Design the stand that holds a laser scanner above the nose of a patrol robot. The datum is the point on the flat nose deck under the scanner's axis.

The scanner's base is 60 mm square and must sit 63.5 mm up. It has M3 threads in its underside at (±22, ±22), and a 5 mm lead that goes straight down into the deck. The deck offers M3 threads at (±74, ±13), which can be reached only from above.

A sun shield of 2.28 mm sheet bolts to the stand as well. It needs an upright face 49 mm behind the axis, with M3 threads at ±22 across and 49.5 mm up.

Scanner and shield weigh about 0.33 kg. The robot brakes at 2 m/s², and the scan plane should stay level. It is in full view. Yearly quantity: 60.

Forces are tiny, under 1 N in braking, so shape has to give the stiffness and thin sheet will do. I fold the stand from one piece of 1.52 mm aluminium and powder coat it white.

Two side legs, 42 mm wide, stand 65 mm out from the axis. Their feet turn outward, so a straight key reaches the four deck screws beside the scanner. The top also folds down at front and rear. These walls keep it from sagging, and they stop 0.5 mm above the deck so that only the feet touch. The rear wall is the shield's face, with clinch nuts, because 1.52 mm is too thin for a good M3 thread.

The scanner's screws come from below, so it is fitted before the stand goes on the robot. Its lead drops through a 16 mm hole in the middle. Each leg has two upright slots, 42 × 4 mm, and the front and rear walls have a few hooked cut-outs.

CAD program (FreeCAD, mm):

```python
"""Pedestal. The scanner's axis is x = y = 0, and -y is forward. Heights count from the ground: the datum on the nose deck is at z = NOSE_Z."""

import FreeCAD as App
import Part
from FreeCAD import Vector
from math import sin, tan

SKIN, SHEET, PLATE = 1.52, 2.28, 3.04  # sheet gauges: covers, chassis boxes, deck and trays
BEND_R = {SKIN: 1.6, SHEET: 2.5, PLATE: 4}  # inside radius of every bend, by gauge
CLEAR = {2.5: 2.9, 3: 3.4, 4: 4.5, 5: 5.5, 6: 6.6}  # ISO 273
CLINCH = {3: (4.2, 6.3, 1.5), 4: (5.4, 7.9, 2), 5: (6.4, 8.7, 2)}  # hole, body, height
NOSE_Z = 378
PEDESTAL_Z, PEDESTAL_X, PEDESTAL_Y, PEDESTAL_FACE, PEDESTAL_LEG = 441.5, 65, 49, 42, 21
Y, Z = Vector(0, 1, 0), Vector(0, 0, 1)
SIDES = (1, -1)


def corners(x, y):
    return [(a * x, b * y) for a in SIDES for b in SIDES]


def both(half):
    """An outline from its half on +x."""
    return [*half, *[(-p[0], *p[1:]) for p in reversed(half)]]


def outline(points):
    """A flat face from its corners; a fourth number rounds a corner."""
    rim = [Vector(*p[:3]) for p in points]
    bends = []
    for before, p, after, point in zip(rim[-1:] + rim[:-1], rim, rim[1:] + rim[:1], points):
        if len(point) > 3:
            r = point[3]
            u, v = (before - p).normalize(), (after - p).normalize()
            half = u.getAngle(v) / 2
            middle = p + (u + v).normalize() * (r / sin(half) - r)
            bends.append([p + u * (r / tan(half)), middle, p + v * (r / tan(half))])
        else:
            bends.append([p])
    edges = []
    for a, b in zip(bends, bends[1:] + bends[:1]):
        if len(a) > 1:
            edges.append(Part.Arc(*a).toShape())
        edges.append(Part.LineSegment(a[-1], b[0]).toShape())
    return Part.Face(Part.Wire(edges))


def drill(seats, d, depth, out=Z, start=0):
    """Cylinders to cut at the seats of screws; the shanks point against out."""
    return [Part.makeCylinder(d / 2, depth, p - out * start, out * -1) for p in seats]


PEDESTAL_SCREWS = [Vector(x, y, NOSE_Z + SKIN) for x, y in corners(PEDESTAL_X + 9, 13)]
LIDAR_SCREWS = [Vector(x, y, PEDESTAL_Z - SKIN) for x, y in corners(22, 22)]
SHIELD_SCREWS = [Vector(s * 22, PEDESTAL_Y + SHEET, PEDESTAL_Z - 14) for s in SIDES]


def make_pedestal():
    x, y, face, leg, top, foot = PEDESTAL_X, PEDESTAL_Y, PEDESTAL_FACE, PEDESTAL_LEG, PEDESTAL_Z, NOSE_Z + SKIN
    inner = BEND_R[SKIN]
    outer = inner + SKIN

    # top, up to where its bends start
    quarter = [(face, -y, top), (face + 2, -leg - 5, top, 12), (x, -leg, top)]
    plate = outline(both([*quarter, *[(p[0], -p[1], *p[2:]) for p in reversed(quarter)]])).extrude(Z * -SKIN)
    a, b = x - outer, y - outer
    plate = plate.common(Part.makeBox(2 * a, 2 * b, 10, Vector(-a, -b, top - 5)))

    # front and back
    low = NOSE_Z + 0.5
    section = both([(y - SKIN, top - SKIN, inner), (y - SKIN, low), (y, low), (y, top, outer)])
    walls = outline([(-x, *p) for p in section]).extrude(Vector(2 * x, 0, 0))
    shape = both([(face, -y - 1, top), (face, -y - 1, NOSE_Z + 10), (face - 9, -y - 1, low)])
    walls = walls.common(outline(shape).extrude(Y * (2 * y + 2)))

    # legs and feet
    section = both([
        (x - SKIN, -leg, top - SKIN, inner),
        (x - SKIN, -leg, foot - SKIN, outer),
        (x + 19, -leg, foot - SKIN),
        (x + 19, -leg, foot),
        (x, -leg, foot, inner),
        (x, -leg, top, outer),
    ])
    legs = outline(section).extrude(Y * (2 * leg))
    tips = [e for e in legs.Edges if abs(e.CenterOfMass.x) > x + 18.9 and e.BoundBox.ZLength > 1]
    legs = legs.makeFillet(9, tips)

    part = plate.multiFuse([walls, legs]).removeSplitter()

    cuts = []
    for s, sizes in ((1, (30, 14, -1)), (-1, (14, -1))):
        for k in sizes:
            points = [(-30, 400 + k), (k, 400 + k), (k, 389), (k - 4.5, 389), (k - 4.5, 395.5 + k), (-30, 395.5 + k)]
            cuts.append(outline([(a, -s * y, z) for a, z in points]).extrude(Y * (s * SKIN)))
    for b in (-11, 11):
        low, high = 411 - 19, 411 + 19
        slot = Part.Wire([
            Part.LineSegment(Vector(-x, b - 2, low), Vector(-x, b - 2, high)).toShape(),
            Part.Arc(Vector(-x, b - 2, high), Vector(-x, b, high + 2), Vector(-x, b + 2, high)).toShape(),
            Part.LineSegment(Vector(-x, b + 2, high), Vector(-x, b + 2, low)).toShape(),
            Part.Arc(Vector(-x, b + 2, low), Vector(-x, b, low - 2), Vector(-x, b - 2, low)).toShape(),
        ])
        cuts.append(Part.Face(slot).extrude(Vector(2 * x, 0, 0)))
    cuts += drill(PEDESTAL_SCREWS, CLEAR[3], SKIN)
    cuts += drill(LIDAR_SCREWS, CLEAR[3], SKIN, Z * -1)
    cuts += drill(SHIELD_SCREWS, CLINCH[3][0], SKIN, Y, SHEET)
    cuts += drill([Vector(0, 0, top)], 16, SKIN)
    return part.cut(cuts).removeSplitter()


result = make_pedestal()
Part.show(result)
```
